Where a 12 mm floating cable leaves the top of a pool robot, it is bent to every side as the robot turns. This part has to spread that bend.
- Cable: 12 mm outside, soft jacket, leaving straight up.
- Seat: the top of a plastic cable anchor, 19.4 mm wide. A round pocket up to 7 mm deep can be made in it to suit; leave at least 2 mm of wall.
- For the first 3 mm above the anchor the cable passes through a notch in the robot's cover, 16 mm wide and open to one side. Above that the space is free.
- Bends of up to 90°, with a mean radius no tighter than 30 mm.
- The anchor takes the cable's pull, so this part sees bending only.
- It goes on over the cable's free end before that is wired.
- Chlorinated water, sun and sand; 20,000 a year.

An open wire coil bends with the cable, rinses clean and needs no mould. I wind it from 1.4 mm stainless 316 wire, spring-hard: a 90° bend puts about 580 MPa in it, and soft wire would stay bent.

The inside diameter is 11.6 mm, 0.4 mm under the cable, so it grips the soft jacket yet can still be turned on from the free end. Outside it measures 14.4 mm. Pressed into a pocket just under that size, it leaves 2.5 mm of wall in the anchor. The cover's notch clears it by 0.8 mm on each side.

Two turns at 2 mm pitch form the foot that is pressed in. Eight turns at 6.5 mm pitch follow, with gaps of 5 mm between the wires, and these do the flexing. About 50 mm of them stand free of the pocket: a 90° bend spread over that length has a mean radius of 50 / 1.57 = 32 mm.

That holds only if the bend is even, and the coil does little to make it so. Besides the cable's own stiffness it resists a 32 mm radius with about 155 N mm, or 3 N at its free end, and its turns meet only at a radius of some 8 mm. A harder pull to the side can bend the cable tighter just above the anchor. So the 30 mm is not yet shown: before the coil is ordered, bend the cable in it through 90° under the robot's full pull, and measure. If the bend is too tight, 1.8 mm wire is 2.6 times as stiff; at 15.2 mm outside it leaves 2.1 mm of wall, and 0.4 mm on each side in the notch.

At 11.6 mm inside, a square-cut upper end would lie 0.2 mm deep in the soft jacket and dig into it as the cable bends. So the last half turn opens toward 12.5 mm inside, which sets the wire's end 0.25 mm clear of the straight cable, and the end is rounded to 0.5 mm for when a bend brings the jacket against it. The end reaches 7.65 mm from the coil's middle, in the free space well above the notch.

The part in CadQuery (millimetres):

```python
"""Strain relief. Threaded on from the cable's free end before that is wired; its close turns are pressed into the anchor. Z = 0 is the middle of the wire at its lower end, 6.4 mm under the anchor's top"""

import math
import cadquery as cq

CABLE_D = 12
COIL_WIRE = 1.4
COIL_PITCH = 6.5
COIL_TURNS = 8
COIL_MOUTH, COIL_TIP = 12.5, 0.5                # inside at the upper end, and the rounding of the wire's end there


def polar(radius, degrees):
    return radius * math.cos(math.radians(degrees)), radius * math.sin(math.radians(degrees))


COIL_R = (CABLE_D - 0.4 + COIL_WIRE) / 2        # it grips the cable
COIL_BENDS = [(2, 2), (COIL_TURNS, COIL_PITCH)]     # turns and pitch

points = [cq.Vector(COIL_R, 0, 0)]
for turns, pitch in COIL_BENDS:
    for _ in range(16 * turns):
        points.append(cq.Vector(*polar(COIL_R, 22.5 * len(points)), points[-1].z + pitch / 16))
for k in range(1, 9):                           # the last half turn opens, so that the wire's end is clear of the jacket
    points[k - 9] += cq.Vector(*polar(((COIL_MOUTH + COIL_WIRE) / 2 - COIL_R) * k / 8, 22.5 * (len(points) + k - 9)), 0)

wire = cq.Workplane("XY").spline(points)
start = cq.Plane(origin=points[0], normal=wire.val().tangentAt(0))
coil = (
    cq.Workplane(start)
    .circle(COIL_WIRE / 2)
    .sweep(wire, isFrenet=True)
    .edges(">Z")
    .fillet(COIL_TIP)
)

result = coil
```
